Thumb stick for a toy transmitter, 200,000 a year, two per set.

All heights are above the pivot of a bought two-axis unit. The unit's lever is 4 mm in diameter with two flats 3 mm apart from height 6 upwards, and it ends at 13. It swings 25° each way on both axes. The unit's housing reaches 10.5 mm sideways at a height of 4, over a width of 9.4 mm.

Above it, a fixed bezel has a nearly square window, 22.8 mm across, whose lower edge is 12.4 mm up. The stick comes out through this window and should hide the works beneath it. Around the stick, under the bezel, there is a round opening of 35.4 mm.

The stick is pushed by a child's thumb, which must not slip. It is fitted by hand, without tools or glue.

A dome centred on the pivot keeps the same gap to the window however far the stick leans. Its 16 mm radius passes about 0.9 mm under the window's edge. Its inner radius of 14.8 mm clears the housing, whose corner is 12.2 mm from the pivot.

The skirt runs to 70° from the stick's axis. With one axis at 25° it still reaches 45° on the trailing side, where the window's edge is at 42°. With both axes at full travel, a gap opens in the opposite corner; I accept that.

ABS is stiff enough for the slim 5.1 mm neck and holds a press fit. The socket is 0.05 mm tight on the lever's diameter and flats over 5.5 mm, and the flats stop the stick turning.

Ten teeth around the crown, 39 mm above the pivot, give the thumb its grip. A core hole up the neck avoids a thick section that would sink.

CAD program (build123d, mm):

```python
"""Stick."""

import math
from functools import cache
from build123d import *

STICK_DOME_R, STICK_DOME_WALL, STICK_L = 16, 1.2, 39
STICK_CROWN_Z = STICK_L - 6
LEVER_D, LEVER_FLATS, LEVER_L = 4, 3, 13  # the stick unit's lever


def wedge(*levels):
    """A block through two or more rectangles (x0, x1, y0, y1, z)."""
    return Solid.make_loft([Wire.make_polygon([(a, c, z), (b, c, z), (b, d, z), (a, d, z)]) for a, b, c, d, z in levels], ruled=True)


@cache
def make_stick():
    """Origin at the pivot: a domed skirt, a slim neck and a toothed crown for the thumb."""
    on_ball = lambda r, a: (r * math.sin(math.radians(a)), r * math.cos(math.radians(a)))
    inner, hub = STICK_DOME_R - STICK_DOME_WALL, LEVER_L - 5.5
    skirt = on_ball(STICK_DOME_R, 70)
    lining, hem = (math.sqrt(inner ** 2 - skirt[1] ** 2), skirt[1]), skirt[1] - 1.4
    with BuildPart() as stick:
        with BuildSketch(Plane.XZ):
            with BuildLine():
                ThreePointArc(skirt, on_ball(STICK_DOME_R, 45), on_ball(STICK_DOME_R, 14))
                Polyline(on_ball(STICK_DOME_R, 14), (3.3, 17.5), (2.55, STICK_CROWN_Z - 2.5), (3.1, STICK_CROWN_Z), (2.9, STICK_L - 1), (0, STICK_L - 1.5),
                         (0, STICK_L - 3.5), (0.95, STICK_L - 3.5), (1.25, hub), (3.1, hub), on_ball(inner, 12.6))
                ThreePointArc(on_ball(inner, 12.6), on_ball(inner, 45), lining)
                Polyline(lining, (lining[0] + 0.05, hem), (skirt[0] + 0.03, hem), skirt)
            make_face()
        revolve(axis=Axis.Z)
        with PolarLocations(0, 10):
            add(wedge((2, 3.7, -0.6, 0.6, STICK_CROWN_Z), (2.3, 3.5, -0.45, 0.45, STICK_L)))
        with BuildSketch(Plane.XY.offset(hub)):  # presses onto the two flats of the lever
            Circle(LEVER_D / 2 - 0.025)
            Rectangle(LEVER_D, LEVER_FLATS - 0.05, mode=Mode.INTERSECT)
        extrude(amount=LEVER_L - hub, mode=Mode.SUBTRACT)
    return stick.part


result = make_stick()
```
